- Closes the left end of a slotted aluminium housing and fixes it to a machine table.
- Datum: the housing's end face; y from its slotted side (0–34), z from its mounting face (0–21).
- Housing: M2.5 threads, 7 mm deep, at (6, 3.6), (6, 17.4), (28, 7.1), (28, 17.4). Chamber y 8.4–25.8, z 2–19; glass channel y 25.8–32, z 10–14, empty for 5 mm.
- Two rubber lips end flush, their ridge about level with the slotted side, at z 10.5.
- Transport rails, 1.25 mm deep, 3.0–5.9 mm either side of z 10.5, must slide out past the block.
- A moving arm, y 4.6–7.0, z 8.5–12.5, may strike as a last stop.
- Table: M6 bolt along z or M5 along y; holes up to 1 mm out lengthwise; rough surface, no shims.
- Carries half of 0.9 kg at 3 g, 13 N. Coolant splash; a film of flange sealant between block and housing also closes the lips' ends.
- 10,000 a year.

Plate, foot and back wall in one piece, at this volume, point to die-cast zinc, tumbled and chromed.

The 5 mm plate covers the housing's end. Its screw heads sink into seats 2.6 mm deep. Two keys, 1 mm long, enter the chamber and the glass channel with 0.15 mm of play above and below and register the block's height. A boss of 3.6 mm, 1 mm proud, meets the arm.

Two notches, 3.8 mm wide and 1.4 mm deep, let the transport rails out. The 4.6 mm land between them still covers the lips' ridge.

The foot is 4 mm thick. Its slot, 9.6 × 6.6 mm at the narrow end, lets an M6 bolt sit 1.8 mm either way. Two tapped M3 holes take levelling screws. The back wall, 3.2 mm thick, has a slot for M5, 7.5 × 5.5 mm at the narrow end, its long side lengthwise. It lets the bolt sit 1.25 mm either way; a round 5.5 mm hole would allow only 0.25 mm, 0.75 mm short of the need. The foot's screws can't level the block on this face, so the wall has two tapped M3 holes of its own at z 7, 4 mm either side of the slot's middle.

The outside has 1° of draft except on its two mounting faces, and the two slots taper for their cores.

The model, in CadQuery:

```python
"""Left end block."""

import math

import cadquery as cq

WIDTH = 34
THICK = 21
WALL = 2
MID = THICK / 2
DOVETAIL_DEEP = 1.4
NOTCH_W, NOTCH_PITCH = 3.8, 8.4  # two notches let the transport rails out past the block; the land between them closes the lips' ends
ROOM_FRONT = 8.4
CHANNEL_W = 4
PORTS = [(6, 3.6), (6, 17.4), (28, 7.1), (28, 17.4)]  # M2.5 end screws
GLASS_T = 2
GLASS_Z = 12
BLOCK_L, PLATE_T, FOOT_T, BACK_T, FOOT_Y = 20, 5, 4, 3.2, 8.8
MOUNT_X, SLOT_L, SLOT_W = 12, 9.6, 6.6  # slot for an M6 bolt
BACK_SLOT_L, BACK_SLOT_W, BACK_SLOT_Z = 7.5, 5.5, 14  # slot for an M5 bolt
JACK_Y, JACK_Z, JACK_PITCH = 11.4, 7, 8  # M3 levelling holes, two in the foot and two in the back wall
END_SEAT_D, END_SEAT_DEEP = 5.3, 2.6  # sinks the end screws' heads, DIN 974
STOP_Y, STOP_D, STOP_L = 6.2, 3.6, 1  # stops the moving arm
KEY_W, KEY_PLAY = 2, 0.15  # two keys register the block in the housing
DRAFT, CORE_DRAFT = 1, 2


def cone(r1, r2, height, origin, direction):
    return cq.Solid.makeCone(r1, r2, height, cq.Vector(*origin), cq.Vector(*direction))


def tapered(width, height, length):
    """A drafted bar centred on the block's lower back edge, which stays without draft."""
    return (
        cq.Workplane("YZ", origin=(0, WIDTH, 0))
        .rect(2 * width, 2 * height)
        .extrude(length, taper=DRAFT)
    )


def end_block_blank():
    """The right block before its holes: the seal face at x = 0, the foot toward +x."""
    quadrant = (
        cq.Workplane("XY")
        .box(3 * BLOCK_L, 2 * WIDTH, 2 * THICK, centered=(True, False, False))
        .translate((0, -WIDTH, 0))
    )
    # the notches widen toward the plate's outer face
    growth = PLATE_T * math.tan(math.radians(DRAFT))
    notches = (
        cq.Workplane("YZ", origin=(PLATE_T, 0, MID))
        .rarray(1, NOTCH_PITCH, 1, 2)
        .rect(2 * (DOVETAIL_DEEP + growth), NOTCH_W + 2 * growth)
        .extrude(-PLATE_T, taper=DRAFT)
    )
    blank = (
        tapered(WIDTH - FOOT_Y, FOOT_T, BLOCK_L)
        .union(tapered(BACK_T, THICK, BLOCK_L))
        .union(tapered(WIDTH, THICK, PLATE_T))
        .intersect(quadrant, clean=True)
        .cut(notches)
    )
    inner_corner = ((PLATE_T + BLOCK_L) / 2, WIDTH - BACK_T, FOOT_T)
    return (
        blank.faces(">X").edges("<Y or >Z").fillet(2.5)
        .edges(cq.selectors.NearestToPointSelector(inner_corner)).fillet(1)
    )


def cast_end_block():
    stop = cone(STOP_D / 2, STOP_D / 2 - 0.1, STOP_L, (0, STOP_Y, MID), (-1, 0, 0))
    keys = (
        cq.Workplane("YZ")
        .moveTo(ROOM_FRONT + 1 + KEY_W / 2, MID)
        .rect(KEY_W, THICK - 2 * (WALL + KEY_PLAY))
        .moveTo(WIDTH - WALL - KEY_W, GLASS_Z + GLASS_T - CHANNEL_W / 2)
        .rect(KEY_W, CHANNEL_W - 2 * KEY_PLAY)
        .extrude(-STOP_L, taper=5)
    )
    block = end_block_blank().union(cq.Workplane(obj=stop)).union(keys)

    for y, z in PORTS:
        seat = cone(END_SEAT_D / 2 + 0.1, END_SEAT_D / 2, END_SEAT_DEEP, (PLATE_T, y, z), (-1, 0, 0))
        block = block.cut(cq.Workplane(obj=seat))
    screws = cq.Workplane("YZ").pushPoints(PORTS).circle(2.9 / 2).extrude(PLATE_T)

    slot = (
        cq.Workplane("XY", origin=(MOUNT_X, WIDTH / 2, 0))
        .slot2D(SLOT_L + 0.3, SLOT_W + 0.3)
        .extrude(FOOT_T, taper=CORE_DRAFT)
    )
    back_slot = (
        cq.Workplane("XZ", origin=(MOUNT_X, WIDTH, BACK_SLOT_Z))
        .slot2D(BACK_SLOT_L + 0.25, BACK_SLOT_W + 0.25)
        .extrude(BACK_T, taper=CORE_DRAFT)
    )
    return block.cut(screws).cut(slot).cut(back_slot)


def make_right_end_block():
    jacks = (
        cq.Workplane("XY", origin=(MOUNT_X, JACK_Y, 0))
        .rarray(JACK_PITCH, 1, 2, 1)
        .circle(3 / 2)
        .extrude(FOOT_T)
    )
    back_jacks = (
        cq.Workplane("XZ", origin=(MOUNT_X, WIDTH, JACK_Z))
        .rarray(JACK_PITCH, 1, 2, 1)
        .circle(3 / 2)
        .extrude(BACK_T)
    )
    return cast_end_block().cut(jacks).cut(back_jacks)


result = make_right_end_block().mirror("YZ")
```
